Background: ten rods run the length of a bass drum and draw its two hoops together. Each is turned by a handle at one end and screws into a barrel at the other. Distances are from the handle's bearing face.

- Handle: its socket can take 11 mm of the rod and is bored to suit.
- Guide: a hole that narrows to 5.86 mm, 218 mm away. The rod is fed through it, thread first.
- Barrel: #12-24 thread (5.486 mm, pitch 1.058 mm) from 374 to 386 mm, open behind, with a 6.3 mm countersink. The tip may arrive 1.4 mm off centre.
- Pull 900 N, with up to 1.5 N m at the handle.
- Allow at least 12 mm of further take-up.
- Bright, and free of rust in damp rooms.
- 30,000 a year.

The rod is 4.7 mm wire of 23MnB4, cut to 409 mm, with the thread rolled on. Rolling raises the crests from the wire, so the thread stands 5.44 mm over a slimmer shank and no metal is cut away. That passes the guide with 0.4 mm to spare at the thread and nearly 1.2 mm at the shank.

The thread is kept below its nominal 5.486 mm to leave room for nickel plating, which keeps off rust: 10 µm on sloping flanks adds about 0.04 mm to the pitch diameter.

The rod reaches 398 mm from the bearing face, so it fills the barrel's thread and stands 12 mm beyond. The thread is 70 mm long, which leaves about 45 mm for take-up.

Both ends have a 1 mm chamfer. At the threaded end it makes a 3.44 mm point, which the countersink catches up to 1.43 mm off centre. The thread's root, 13.5 mm², carries 900 N at 67 MPa.

The model, in FreeCAD:

```python
"""Tension rod."""

import FreeCAD as App
import Part
from FreeCAD import Vector

THREAD_LONG = 70
ROD_D, ROD_THREAD = 4.7, 5.44  # the thread is rolled up from the wire with room for its nickel: plated, it is class 2A
ROD_POINT = 1
ROD_LONG, ROD_IN = 398, 11  # its ends lie in the barrel and the handle

# z = 0 under the handle's collar
thread = Part.makeCylinder(ROD_THREAD / 2, THREAD_LONG, Vector(0, 0, -ROD_LONG))
wire = Part.makeCylinder(
    ROD_D / 2, ROD_LONG - THREAD_LONG + ROD_IN, Vector(0, 0, THREAD_LONG - ROD_LONG)
)
rod = thread.fuse(wire).removeSplitter()
ends = [
    e
    for e in rod.Edges
    if min(abs(e.CenterOfMass.z + ROD_LONG), abs(e.CenterOfMass.z - ROD_IN)) < 0.01
]
rod = rod.makeChamfer(ROD_POINT, ends)

result = rod
Part.show(result)
```
